The vertical ram of a measuring machine is carried by air. A cylinder in the ram moves up and down over a piston that hangs still. This part hangs the piston from a plate above.

- Datum: the piston's top, z = 0. The piston has an M3 thread, 9 mm deep. An M3 nut, 2.4 mm high, locks the part on the piston's top.
- Top plate: z 595 to 607, with a 4.5 mm hole. The part is held there by M3 nuts and washers on both sides, so that it can be set sideways.
- A bronze bush of 3.04 mm bore slides along it between z 54 and z 577. There is no seal: the gap itself holds back air at up to 0.4 MPa.
- Pull: up to 123 N, steady.
- Dry air; no rust. 200 a year.

The bush sets the diameter and the finish. A leak through a bare gap depends on its width, so the rod must be round, straight and smooth over the whole 523 mm that the bush covers. Centreless-ground stainless rod, 3 h6, is sold like that, and only needs cutting to length.

It is 627 mm long: 8 mm in the piston, 595 mm free, 12 mm through the plate and 12 mm above it for washer and nut.

Both ends take an M3 thread cut straight on the rod, so the blank is a plain cylinder with no heads or joints, and the bush can be threaded over it. The lower thread is 12 mm long and ends at z 4, so that it takes the lock nut too; the upper one is 32 mm long and begins at z 587, so that it takes the nut under the plate. The threads stay outside the bush's travel. The weakest section is the thread's, about 5 mm²; 123 N gives 25 MPa there, which is little for 304.

The part in build123d (millimetres):

```python
"""Balance wire. Here z = 0 is its lower end, 8 mm below the piston's top; the threads aren't drawn."""

from build123d import *

UP, DOWN, RIGHT, LEFT, BACK, FRONT = (Vector(v) for v in ((0, 0, 1), (0, 0, -1), (1, 0, 0), (-1, 0, 0), (0, 1, 0), (0, -1, 0)))
STROKE, OVERRUN = 500, 5  # what is measured, and the travel past each end of it, up to the stop
Y_RANGE, X_RANGE, Z_RANGE = ((end - STROKE - OVERRUN, end + OVERRUN) for end in (150, 60, 95))
RAM_DROP = 201
BUFFER_L = 25
RAM_L = 821
RAM_CAP_T = 16
TOP_T = 12
TOP_Z = RAM_L + RAM_CAP_T - RAM_DROP + Z_RANGE[1] + BUFFER_L
WIRE_D = 3
PISTON_L = 24
PISTON_Z = 142
WIRE_Z = (PISTON_Z + PISTON_L - 8, TOP_Z + TOP_T + 12)


def rod(d, length, start=(0, 0, 0), toward=UP, mode=Mode.ADD):
    with Locations(Plane(Vector(start), z_dir=toward).location):
        Cylinder(d / 2, length, align=(Align.CENTER, Align.CENTER, Align.MIN), mode=mode)


with BuildPart() as wire:
    rod(WIRE_D, WIRE_Z[1] - WIRE_Z[0])

result = wire.part
```
